Cover the motor and plugs behind a camera robot's elbow. It carries only one cable connector. We build 12 a year.

Origin: the forearm axis at the housing's rear face; distances run rearward.

- Housing flange: 164 × 172 mm, R12 corners, centred 14 mm above the axis.
- A plate 10 mm thick on that flange, 157.4 × 165.4 mm, has M4 holes in both side edges, 5 mm back and 45 mm above and below its centre.
- The motor reaches 126 mm back. It is 60 mm square, centred 54 mm above the axis, with plugs to 42 mm on one side, and must come out rearward.
- Connector: left wall, 115 mm back, 45 mm below the axis; 41 mm hole, wall up to 4 mm, nut 46 mm across flats.
- A flat lid, 148 × 190 mm, closes the rear with M4 screws at ±65 and ±80 mm.
- Below lies a drum of R124, its axis 200 mm under the forearm's and 20 mm ahead of the face.

A deep, stepped box at this number is printed in PA12 powder: no mould, no draft. The wall is 3 mm, which suits the connector.

The front matches the flange, 164 × 172 mm, and slips over the plate with 0.3 mm of play. Two M4 screws each side hold it. It runs 170 mm back, leaving 44 mm behind the motor for bending cables.

At flange height the floor would lie 72 mm below the axis, and the connector's nut, whose corners reach 72 mm as it turns, would sit on the rounded corner. So the floor steps down by 34 mm between 25 and 85 mm back, where the drum curves away beneath it.

The rear opening, 112 × 180 mm, lets the motor out with its plugs. Round it stand four 12 mm bosses for melted-in M4 inserts, because threads cut in nylon would wear at each service. Their holes are 5.6 mm wide, for a common M4 insert; 5 mm would be 0.6 mm too tight. That leaves 3.2 mm of nylon round each hole. The rear edges are rounded by 4 mm.

The part in CadQuery (millimetres):

```python
"""Rear cover. x points forward along the forearm axis, y to the left and z up; the housing's rear face lies at x = -20."""

import cadquery as cq

CLEAR = {4: 4.5}


def corners(x, y):
    return [(x, y), (-x, y), (-x, -y), (x, -y)]


COUPLING_HOLE = 41
BARREL_REAR = -20
REAR_W, REAR_H, REAR_MID, REAR_R = 164, 172, 14, 12  # outline of the rear cover and of its flange
REAR_END, REAR_WALL, REAR_DROP = -190, 3, (-45, -105, 34)  # the floor steps down where the drum curves away: from, to, by
MOTOR_PLATE_T = 10
REAR_SOCKET = (-135, REAR_W / 2, -45)  # the forearm's harness parts from the arm's here
LID = (REAR_END, 0, REAR_MID - REAR_DROP[2] / 2)
LID_OPENING = (112, 180)
INSERT, INSERT_BOSS = (5.6, 8), 12  # the hole for a melted-in M4 insert and the insert's length; the boss round it
REAR_SCREWS = [(0, -45), (0, 45)]
LID_SCREWS = corners(65, 80)


def slab(width, height, r, origin):
    """A rectangle with round corners, across the forearm axis."""
    return cq.Workplane("YZ", origin=origin).rect(width - 2 * r, height - 2 * r).offset2D(r)


def body(less):
    """The cover's outer shape, or its inside if less is the wall."""
    start, end, drop = REAR_DROP
    rows = [(BARREL_REAR, 0), (start - less / 2, 0), (end - less / 2, drop), (REAR_END + less, drop)]
    wires = [
        slab(REAR_W - 2 * less, REAR_H + more - 2 * less, REAR_R - less, (x, 0, REAR_MID - more / 2)).val()
        for x, more in rows
    ]
    return cq.Workplane(obj=cq.Solid.makeLoft(wires, True))


cover = body(0).faces("<X").edges().fillet(4).cut(body(REAR_WALL))

# Screw holes through both side walls
cover = cover.cut(
    cq.Workplane("XZ", origin=(BARREL_REAR - MOTOR_PLATE_T / 2, 0, REAR_MID))
    .pushPoints(REAR_SCREWS)
    .circle(CLEAR[4] / 2)
    .extrude(REAR_W, both=True)
)

# Harness socket in the left wall
cover = cover.cut(
    cq.Workplane("XZ", origin=REAR_SOCKET).circle(COUPLING_HOLE / 2).extrude(REAR_WALL)
)

# Lid opening with its insert bosses
lid = cq.Workplane("YZ", origin=LID)
cover = cover.union(
    lid.workplane(offset=1).pushPoints(LID_SCREWS).circle(INSERT_BOSS / 2).extrude(INSERT[1] + 3)
)
cover = cover.cut(
    cq.Workplane("YZ", origin=LID).rect(*LID_OPENING).extrude(REAR_WALL).edges("|X").fillet(6)
)
cover = cover.cut(
    cq.Workplane("YZ", origin=LID).pushPoints(LID_SCREWS).circle(INSERT[0] / 2).extrude(INSERT[1] + 4)
)

result = cover
```
